In a small robot's gearbox this gear takes the motor's motion round a right angle and hands it to a spur train. It spins freely on a fixed-centre 3.5 mm steel shaft. Heights are from the bearing flange that it runs on.

- Driver: 8-tooth pinion, module 0.5, 20 degrees, profile shift +0.3, root radius 1.55, tip radius 2.55. Its axis crosses the shaft's at height 4.25 mm, and its teeth cover radii from 6.5 to 10.3 mm.
- Reduction: 4.25:1, at about 2,900 rpm.
- Driven gear: 36 teeth, module 0.5, shift -0.35, tip radius 9.4, 12 mm away, at heights 4.6 to 7.1 mm.
- Next gear on the same shaft: height 8.4 mm.
- A 4.5 mm spacer stands on the parallel shaft, 12 mm away.
- Peak torque 6.5 mN·m; greased once.
- 4,000 a year.

The ratio calls for 34 face teeth, and the output for a 12-tooth spur gear. I mould both as one piece in acetal, which runs on steel with little wear.

The pinion rolls on each radius of the crown as on a rack, so the flanks are straight but lean more toward the outside: 13 degrees at radius 8.2 mm, 31 at 9.3. Inside 8.0 mm the pinion's involute has no flank to offer, so the teeth start at 8.2. The disc ends at 9.4 mm, 0.35 mm from the spacer. It is 1.5 mm thick, and the teeth rise 1 mm, with 0.15 mm of clearance at tip and root as drawn, 0.05 mm off the flange, and 0.2 mm once the pinion presses the gear down onto it.

The spur teeth have a shift of +0.35 to suit the driven gear. They run to 8.15 mm, past its whole face and short of the next gear. The 3.7 mm bore leaves 0.2 mm of play, with a lead-in at its far end.

The part in CadQuery (millimetres):

```python
"""Crown gear. z = 0 is its back, drawn 0.05 mm above the bearing flange.

CROWN_BACK, CROWN_TOP and MOTOR_Z are heights from the gearbox's mid-plane, 3.9 mm below that flange.
"""

import math
import cadquery as cq

MODULE = 0.5
PINION_TEETH, CROWN_TEETH, SMALL_TEETH = 8, 34, 12
TOOTH = {PINION_TEETH: (0.3, 1.55, 2.55), SMALL_TEETH: (0.35, 2.5, 3.65)}
THINNING, CROWN_THINNING = 0.03, 0.08
CROWN_R, CROWN_BACK, CROWN_TOP = (8.2, 9.3), 3.95, 12.1
GEAR_BORE = 3.7
MOTOR_Z = 8.15


def both_sides(half):
    """A closed outline from its +x half."""
    return half + [(-x, y) for x, y in reversed(half)]


def polar(radius, angle):
    return radius * math.cos(angle), radius * math.sin(angle)


def involute(angle):
    return math.tan(angle) - angle


def half_tooth(teeth, radius):
    """Half the angle that a 20 degree involute tooth takes up at this radius."""
    pressure, pitch_r, shift = math.radians(20), MODULE * teeth / 2, TOOTH[teeth][0]
    thick = MODULE * (math.pi / 2 + 2 * shift * math.tan(pressure)) - THINNING
    return thick / (2 * pitch_r) + involute(pressure) - involute(math.acos(min(1, pitch_r * math.cos(pressure) / radius)))


def gear_outline(teeth, turn=0):
    """A spur gear with a tooth at the angle turn."""
    _, root, tip = TOOTH[teeth]
    foot = MODULE * teeth / 2 * math.cos(math.radians(20))
    flank = [(r, half_tooth(teeth, r)) for r in (foot, (foot + tip) / 2, tip)]
    step, heel = 2 * math.pi / teeth, math.asin(foot * math.sin(flank[0][1]) / root)  # a tooth keeps its full thickness down to the root
    start = math.radians(turn)
    gear = cq.Workplane("XY").moveTo(*polar(root, start - heel))
    for k in range(teeth):
        mid = start + k * step
        if k > 0:
            gear = gear.lineTo(*polar(root, mid - heel))
        rising = [polar(r, mid - a) for r, a in flank]
        falling = [polar(r, mid + a) for r, a in reversed(flank)]
        gear = (
            gear.lineTo(*rising[0])
            .threePointArc(rising[1], rising[2])
            .lineTo(*falling[0])
            .threePointArc(falling[1], falling[2])
            .lineTo(*polar(root, mid + heel))
        )
    return gear.close()


CROWN_ROOT = MOTOR_Z - TOOTH[PINION_TEETH][2] - 0.15 - CROWN_BACK
CROWN_TIP = CROWN_ROOT + 1


def crown_section(radius):
    """The rack tooth that the motor's pinion rolls on at this radius of the crown."""
    rolling = radius * PINION_TEETH / CROWN_TEETH
    slope = math.tan(math.acos(MODULE * PINION_TEETH / 2 * math.cos(math.radians(20)) / rolling))
    half = math.pi * radius / CROWN_TEETH - rolling * half_tooth(PINION_TEETH, rolling) - CROWN_THINNING / 2
    level = MOTOR_Z - rolling - CROWN_BACK
    side = [(half + (level - z) * slope, z) for z in (CROWN_ROOT, CROWN_TIP)]
    return cq.Wire.makePolygon([cq.Vector(radius, y, z) for y, z in both_sides(side)], close=True)


length = CROWN_TOP - CROWN_BACK
tooth = cq.Solid.makeLoft([crown_section(r) for r in CROWN_R], True)
teeth = (
    cq.Workplane("XY")
    .polarArray(0, 180 / CROWN_TEETH, 360, CROWN_TEETH)
    .eachpoint(lambda loc: tooth.moved(loc))
)
crown = (
    cq.Workplane("XY")
    .circle(CROWN_R[1] + 0.1)
    .extrude(CROWN_ROOT)
    .union(teeth)
    .union(gear_outline(SMALL_TEETH, 180 / SMALL_TEETH).extrude(length))
    .faces(">Z")
    .workplane(origin=(0, 0, 0))
    .cskHole(GEAR_BORE, GEAR_BORE + 0.3, 36)
)

result = crown
```
